- One of two feet of a floor-standing easel; it lies fore and aft and carries one post. The same piece should serve left and right.
- Datum: centre of the underside.
- The post is 49 mm wide and 48 mm deep and stands at mid-length. It ends in a tenon 48 mm fore and aft, 24 mm across and 48 mm long, with a pilot up its centre for a 6 × 60 mm countersunk screw from below.
- Two cross bars meet the inner side, 128 mm before and behind the middle and 32 mm up. Their tenons are 38 mm wide, 8 mm high and 24 mm long.
- The easel weighs 11.5 kg. A push of 15 N at 1.5 m must not tip it.
- The post can bring 72 N m fore and aft.
- Length at most 650 mm. Indoor floors.
- 600 a year.

Tipping sets the length. The push needs 15 × 1,500 / 113 N = 199 mm of foot on each side of the post's middle; I give 275 mm, so the skid is 550 mm long.

It is ash with the grain lengthwise, routed from planed stock. The cutter leaves the mortises' corners round, so they are chiselled square to take the tenons. The width of 49 mm matches the post and leaves 12.4 mm of wood on each side of the mortise. The height of 58 mm takes a mortise 49 mm deep and leaves 9 mm under it for the screw. The screw's head sits 0.8 mm inside the sole, clear of the floor.

The mortises are 0.2 mm wider than their tenons for glue, and 1 mm deeper. They lie symmetrically about the middle, so turning the piece end for end makes the other side's skid.

The upper ends are rounded off. The top edges have 5 mm chamfers that stop short of the post, and the sole's long edges have 3 mm ones.

The part in FreeCAD (millimetres):

```python
"""Skid."""

from math import sqrt
import FreeCAD as App
import Part
from FreeCAD import Vector

STRETCHER_TENON = (38, 8, 24)
GLUE_GAP, END_GAP = 0.2, 1  # across a tenon; under its end
CHAMFER, SMALL_CHAMFER = 5, 3
CHAMFER_STOP, RUN_OUT_R = 18, 30  # a stopped chamfer sweeps out short of each joint
FOOT_SCREW = (6, 60)
SUNK = 0.8  # the screw's head lies inside the sole, clear of the floor
SKID_L, SKID_H = 550, 58
NOSE_L, NOSE_H, NOSE_R = 25, 30, 35  # the skid's eased ends
STRETCHER_Y = 128
STRETCHER_Z = 32
UPRIGHT_W, UPRIGHT_T = 49, 48  # the skid has the same width
FOOT_TENON = (UPRIGHT_T, 24, 48)
SKID_RUN = (UPRIGHT_T / 2 + CHAMFER_STOP, SKID_L / 2 - NOSE_L - CHAMFER)


def clearance_d(screw):
    return screw[0] + 0.5


def run_out(size):
    return sqrt(RUN_OUT_R**2 - (RUN_OUT_R - size) ** 2)


def mortise(body, plane, places, tenon):
    """Cuts the room for a tenon, under the plane."""
    width, thickness, length = tenon
    width, thickness, depth = width + GLUE_GAP, thickness + GLUE_GAP, length + END_GAP
    for x, y in places:
        room = Part.makeBox(width, thickness, depth)
        corner = Vector(x - width / 2, y - thickness / 2, -depth)
        room.Placement = plane.multiply(App.Placement(corner, App.Rotation()))
        body = body.cut(room)
    return body


def stopped_chamfers(width, size, run):
    """The waste along both edges of the skid's top, at both ends."""
    start, end = run
    r = RUN_OUT_R
    h = (end - start) / 2 - run_out(size)
    outline = Part.Wire([
        Part.LineSegment(Vector(r, -h, 0), Vector(r, h, 0)).toShape(),
        Part.Arc(Vector(r, h, 0), Vector(0, h + r, 0), Vector(-r, h, 0)).toShape(),
        Part.LineSegment(Vector(-r, h, 0), Vector(-r, -h, 0)).toShape(),
        Part.Arc(Vector(-r, -h, 0), Vector(0, -h - r, 0), Vector(r, -h, 0)).toShape(),
    ])
    slot = Part.Face(outline).extrude(Vector(0, 0, 4 * size))
    slot = slot.makeChamfer(2 * size, [e for e in slot.Edges if e.BoundBox.ZMax < size])
    x, y = width / 2 - size + r, (start + end) / 2
    return [
        slot.translated(Vector(i * x, j * y, SKID_H - 2 * size))
        for i in (-1, 1)
        for j in (-1, 1)
    ]


def nose_arc(start, end):
    chord = end - start
    sagitta = NOSE_R - sqrt(NOSE_R**2 - (chord.Length / 2) ** 2)
    outward = chord.cross(Vector(1, 0, 0)).normalize()
    return Part.Arc(start, (start + end) * 0.5 + outward * sagitta, end).toShape()


points = [
    Vector(-UPRIGHT_W / 2, y, z)
    for y, z in [
        (-SKID_L / 2, 0),
        (SKID_L / 2, 0),
        (SKID_L / 2, NOSE_H),
        (SKID_L / 2 - NOSE_L, SKID_H),
        (-SKID_L / 2 + NOSE_L, SKID_H),
        (-SKID_L / 2, NOSE_H),
    ]
]
profile = Part.Wire([
    Part.LineSegment(points[0], points[1]).toShape(),
    Part.LineSegment(points[1], points[2]).toShape(),
    nose_arc(points[2], points[3]),
    Part.LineSegment(points[3], points[4]).toShape(),
    nose_arc(points[4], points[5]),
    Part.LineSegment(points[5], points[0]).toShape(),
])
skid = Part.Face(profile).extrude(Vector(UPRIGHT_W, 0, 0))
sole_edges = [
    e for e in skid.Edges if e.BoundBox.ZMax < 0.01 and e.BoundBox.YLength > SKID_L / 2
]
skid = skid.makeChamfer(SMALL_CHAMFER, sole_edges)

top = App.Placement(Vector(0, 0, SKID_H), App.Rotation(Vector(0, 0, 1), 90))
skid = mortise(skid, top, [(0, 0)], FOOT_TENON)
for waste in stopped_chamfers(UPRIGHT_W, CHAMFER, SKID_RUN):
    skid = skid.cut(waste)

# local x runs along Y, local y along Z
side = App.Placement(Vector(UPRIGHT_W / 2, 0, 0), App.Rotation(Vector(1, 1, 1), 120))
skid = mortise(skid, side, [(-STRETCHER_Y, STRETCHER_Z), (STRETCHER_Y, STRETCHER_Z)], STRETCHER_TENON)

head_r = FOOT_SCREW[0] + SUNK
skid = skid.cut(Part.makeCylinder(clearance_d(FOOT_SCREW) / 2, SKID_H))
skid = skid.cut(Part.makeCone(head_r, 0, head_r))

result = skid
Part.show(result)
```
